This is the platform of a small two-wheel robot car, on which learners mount boards and sensors. x runs rearward from the drive axle, y across.

- Rests on two gearboxes, y ±29.5 to ±48.3, back to x 26.
- Four hangers hold it down. Their stems, 10 x 2.5 mm, pass at x 20.5, y ±28.25 and ±49.55; sheet thickness varies.
- Tyres: inner faces at y ±54.2, x −33 to 33.
- Caster: four M3 screws, 23 (x) by 29 (y) apart, centred on x 114. Its wheel trails, and meets the floor as far back as x 127.5.
- Snap-in switch at x 29.5: body 13.4 x 8.4 mm, wedges on its ends.
- Light barriers, 6 (x) by 13 (y) mm, at x 0, y ±22.
- Encoder discs, 24 mm across, centred on the axle at y ±21 to ±23.5; they rise 0.5 mm into the sheet.
- Cell holder at x 67.5: two M3 screws, 30 to 45 mm apart.
- Lead ends 2.3 mm across must pass.
- Load: 50 N hand push between gearboxes and caster.
- The drives below stay visible.
- Room: 250 x 170 mm.
- 20,000 a year.

The drives must show through a plate full of openings, so I cut it from 3 mm clear acrylic by laser. All features are then plain outlines, and no tool fixes the hole pattern.

I check the thickness against the hand push. The gearboxes can turn about the axle, so the span is the 127.5 mm from there to the trailing caster wheel, and 50 N at the holder slots gives 50 × 67.5 × 60 / 127.5 = 1,590 N mm. The slots leave 71 mm of width, so the stress is 1,590 / (71 × 9 / 6) = 14.9 MPa, low for acrylic, which breaks at about 70 MPa.

The body is 99 mm wide, 4.7 mm clear of each tyre. Ahead of the tyres it flares to 147 mm to give room for sensors, with slots 3 mm wide.

The hanger slots have 0.4 mm of play, so a thick sheet still enters. The outer pair are edge notches. The switch opening is notched to 14.5 mm for the wedges. Two 14 mm slots cover the holder's screw range, 4.8 mm holes pass the lead ends, and 37 spare holes of 3.2 mm take M3 screws.

The model, in CadQuery:

```python
"""Deck."""

import math
import cadquery as cq

M3_CLEAR = 3.3
DECK_T, DECK_W, WING_W = 3, 99, 147
NOSE_X, DECK_L, WING_X = -78.5, 210, -43.5
NOSE_R, NOSE_ANGLE, TAIL_R = 147, 18.5, 120
TAIL_CORNER_R, WING_CORNER_R = 6, 0.8
SPARE_D, WIRE_HOLE_D, ROUND_D, ROUND_X = 3.2, 4.8, 19, -48
SPARE_HOLES = [(-75, 7), (-67, 47), (-63.3, 53), (-59.6, 59), (-60.5, 25), (-48.5, 53), (-35.5, 42), (-29, 40), (-22.5, 24.5), (-15, 0), (0, 0), (15, 0),
               (40.5, 45.5), (46, 45.5), (56.5, 45.5), (70.5, 45.5), (113, 19.5), (118, 45), (124, 27), (126, 6.5)]
NOSE_WIRE_HOLE, SWITCH_WIRE_HOLE, MOTOR_WIRE_HOLE = (-17, 33.5), (32, 14.5), (62.5, 37.5)
SENSOR_SLOT_W, SENSOR_SLOT_X, SENSOR_SLOT_L = 3, -66.5, 66
WING_SLOT = (-65.5, 38), (-50, 64.5)
WINDOW_L, WINDOW_W, WINDOW_PITCH, WINDOWS = 8, 4, 8, 3
FRONT_WINDOWS, REAR_WINDOWS = (-43.5, 33), (85, 40)
CROSS_Y, CROSS_BAR, CROSS_STEM = 22, (20, 6.5), (7, 14)  # takes the disc and a slotted light barrier
HOLDER_SLOT, HOLDER_SLOT_L, HOLDER_SLOT_W = (67.5, 18.5), 14, 4  # for the screws of a 4 x AA holder
SWITCH_X, SWITCH_CUT, SWITCH_NOTCHES = 29.5, (13.7, 8.7), (14.5, 5)  # KCD11 rocker cut-out, notched for its snap wedges
TAB_PLAY = 0.4
BRACKET_T = 2.5
STEM_W = 10
INNER_DEPTH = 10.1
OUTER_DEPTH = 8.7
MOUNT_X = 20.5
CASTER_X = 114
CASTER_HOLES = (23, 29)
BOX_Y = 29.5  # the gearboxes' inner faces
JOINT_Y = BOX_Y + INNER_DEPTH


def both_sides(*points):
    """The points, and their mirror images across y = 0."""
    return [(x, side * y) for x, y in points for side in ((1, -1) if y else (1,))]


def on_arc(centre_x, radius, angle):
    """The point at an angle in degrees on a circle centred on the x axis."""
    a = math.radians(angle)
    return centre_x + radius * math.cos(a), radius * math.sin(a)


tail_x, nose_centre = NOSE_X + DECK_L, NOSE_X + NOSE_R
tail_end = tail_x - TAIL_R + math.sqrt(TAIL_R**2 - (DECK_W / 2) ** 2)
tail_angle = math.degrees(math.asin(DECK_W / 2 / TAIL_R))
outer_face = JOINT_Y + OUTER_DEPTH
window_steps = [(i - (WINDOWS - 1) / 2) * WINDOW_PITCH for i in range(WINDOWS)]

deck = (
    cq.Workplane("XY")
    .moveTo(NOSE_X, 0)
    .threePointArc(on_arc(nose_centre, NOSE_R, 180 - NOSE_ANGLE / 2), on_arc(nose_centre, NOSE_R, 180 - NOSE_ANGLE))
    .tangentArcPoint((WING_X, WING_W / 2), relative=False)
    .lineTo(WING_X, DECK_W / 2)
    .lineTo(tail_end, DECK_W / 2)
    .threePointArc(on_arc(tail_x - TAIL_R, TAIL_R, tail_angle / 2), (tail_x, 0))
    .mirrorX()
    .extrude(DECK_T)
)
deck = deck.edges("|Z").filter(lambda e: abs(e.Center().x - tail_end) < 0.01).fillet(TAIL_CORNER_R)
deck = deck.edges("|Z").filter(lambda e: abs(e.Center().x - WING_X) < 0.01).fillet(WING_CORNER_R)

deck = (
    deck.pushPoints([(ROUND_X, 0)]).circle(ROUND_D / 2).cutThruAll()
    .pushPoints(both_sides(*SPARE_HOLES)).circle(SPARE_D / 2).cutThruAll()
    .pushPoints(both_sides(NOSE_WIRE_HOLE, SWITCH_WIRE_HOLE, MOTOR_WIRE_HOLE)).circle(WIRE_HOLE_D / 2).cutThruAll()
    .pushPoints([(CASTER_X + sx * CASTER_HOLES[0] / 2, sy * CASTER_HOLES[1] / 2) for sx in (1, -1) for sy in (1, -1)])
    .circle(M3_CLEAR / 2).cutThruAll()
    .pushPoints([(SENSOR_SLOT_X, 0)]).slot2D(SENSOR_SLOT_L, SENSOR_SLOT_W, 90).cutThruAll()
)
for (x1, y1), (x2, y2) in zip(*map(both_sides, WING_SLOT)):
    deck = (
        deck.pushPoints([((x1 + x2) / 2, (y1 + y2) / 2)])
        .slot2D(math.hypot(x2 - x1, y2 - y1) + SENSOR_SLOT_W, SENSOR_SLOT_W, math.degrees(math.atan2(y2 - y1, x2 - x1)))
        .cutThruAll()
    )
deck = (
    deck.pushPoints([(x, y + step) for x, y in both_sides(FRONT_WINDOWS) for step in window_steps])
    .rect(WINDOW_L, WINDOW_W).cutThruAll()
    .pushPoints([(x + step, y) for x, y in both_sides(REAR_WINDOWS) for step in window_steps])
    .rect(WINDOW_W, WINDOW_L).cutThruAll()
    .pushPoints(both_sides((0, CROSS_Y))).rect(*CROSS_BAR).cutThruAll()
    .pushPoints(both_sides((0, CROSS_Y))).rect(*CROSS_STEM).cutThruAll()
    .pushPoints(both_sides(HOLDER_SLOT)).slot2D(HOLDER_SLOT_L, HOLDER_SLOT_W, 90).cutThruAll()
    .pushPoints([(SWITCH_X, 0)]).rect(*SWITCH_CUT).cutThruAll()
    .pushPoints([(SWITCH_X, 0)]).rect(*SWITCH_NOTCHES).cutThruAll()
    # slots for the inner brackets and edge notches for the outer ones, with play, so that the screws bend no bracket
    .pushPoints(both_sides((MOUNT_X, BOX_Y - BRACKET_T / 2), (MOUNT_X, outer_face + BRACKET_T / 2)))
    .rect(STEM_W + TAB_PLAY, BRACKET_T + TAB_PLAY).cutThruAll()
)

result = deck
```
